One floating carrier must drive the next planetary stage through a sun gear fixed in its centre. Zero is the carrier's front face.
- Carrier: glass-filled nylon, 3 mm thick. Its socket has 12 splines of involute form (module 0.3, 25 degrees), 3.1 mm across inside and 3.77 outside, with a 0.3 mm recess at the rear.
- Planets: three of 22 teeth, module 0.3, shift +0.35, tips 7.4 mm, 5.2 mm off centre, from 0.3 to 8.3 mm.
- Stage ratio 5.75 with a fixed ring of 57 teeth.
- A loose washer, bored 4.4 mm, lies on the carrier and must drop over the sun.
- The next carrier turns at 8.4 mm.
- Torque: 0.35 N m at standstill.
- Greased; 50,000 a year.

Ratio and ring give 57 / 4.75 = 12 teeth, the same number as the socket's splines. One set of teeth can therefore run the whole length, hobbed in a single pass, and serve as gear in front and spline behind.

In the rear 2.6 mm the tips are turned down to 3.8 mm, 0.03 tight in the socket. The step up to the full 4.2 mm stops on the carrier's face and sets the depth. The gear end runs to 8.3 mm, which covers the planets fully and stays 0.1 mm clear of the next carrier. The washer passes over the tips with 0.1 mm all round.

Each planet presses 348 / (3 x 1.8) = 64 N on a tooth, and every tooth meets 3 x 4.75 / 5.75 = 2.5 planets a turn, as their carrier turns along. Hardened 42CrMo4 suits that. Twisting at the 2.85 mm root circle is about 77 MPa. The leading end has a 0.3 mm chamfer to start the press.

The model, in CadQuery:

```python
"""Output sun; z = 0 is the rear end of its spline, 2.6 mm behind the carrier's front face."""

import cadquery as cq
from math import acos, asin, cos, degrees, pi, radians, sin, sqrt, tan

LEAD_IN = 0.3
DEDENDUM, ROOT_FILLET = 1.25, 0.3  # shares of the module
MODULE, PRESSURE_ANGLE = 0.3, 25
TEETH = 12
THINNING = 0.025  # comes off each tooth
TIP_D = 4.2
CARRIER_T = 3  # the second stage's carrier, which the spline drives from
WIDTH = 8  # the output stage's planets
TOOTH_CHAMFER = 0.15
GAP = 0.1  # end float at each face of a planet; the gaps add up to take the mouldings' tolerances
WASHER_T = 0.2
RECESS_DEPTH = 0.3
SPLINE_D = 3.8


def polar(radius, angle):
    return radius * cos(radians(angle)), radius * sin(radians(angle))


def gear_teeth():
    """Outline of the sun, a little over its tips, which its blank then sets."""
    alpha, fillet_r, pitch = radians(PRESSURE_ANGLE), ROOT_FILLET * MODULE, 360 / TEETH
    base = MODULE * TEETH / 2 * cos(alpha)
    at_base = (pi / 2 - THINNING / MODULE) / TEETH + tan(alpha) - alpha

    def half(radius):
        roll = acos(min(base / radius, 1))
        return degrees(at_base - tan(roll) + roll)

    inner, outer = MODULE * (TEETH - 2 * DEDENDUM) / 2, TIP_D / 2 + 0.01
    middle = (base + outer) / 2
    foot_a = half(base)
    # ends of the root fillet: on the tooth's radial foot and on the root circle
    fillet_top = sqrt((inner + fillet_r) ** 2 - fillet_r ** 2)
    root_a = foot_a + degrees(asin(fillet_r / (inner + fillet_r)))

    outline = cq.Workplane("XY").moveTo(*polar(fillet_top, -foot_a))
    for k in range(TEETH):
        a = k * pitch
        outline = (
            outline
            .lineTo(*polar(base, a - foot_a))
            .threePointArc(polar(middle, a - half(middle)), polar(outer, a - half(outer)))
            .threePointArc(polar(outer, a), polar(outer, a + half(outer)))
            .threePointArc(polar(middle, a + half(middle)), polar(base, a + foot_a))
            .lineTo(*polar(fillet_top, a + foot_a))
            .tangentArcPoint(polar(inner, a + root_a), relative=False)
            .threePointArc(polar(inner, a + pitch / 2), polar(inner, a + pitch - root_a))
            .tangentArcPoint(polar(fillet_top, a + pitch - foot_a), relative=False)
        )
    return outline.close()


spline_l = CARRIER_T - RECESS_DEPTH - GAP
length = spline_l + WASHER_T + GAP + WIDTH

tip, spline, c = TIP_D / 2, SPLINE_D / 2, TOOTH_CHAMFER
blank = (
    cq.Workplane("XZ")
    .polyline([(0, 0), (spline - LEAD_IN, 0), (spline, LEAD_IN), (spline, spline_l), (tip, spline_l),
               (tip, length - c), (tip - c, length), (0, length)])
    .close()
    .revolve(360, (0, 0, 0), (0, 1, 0))
)

result = gear_teeth().extrude(length).intersect(blank)
```
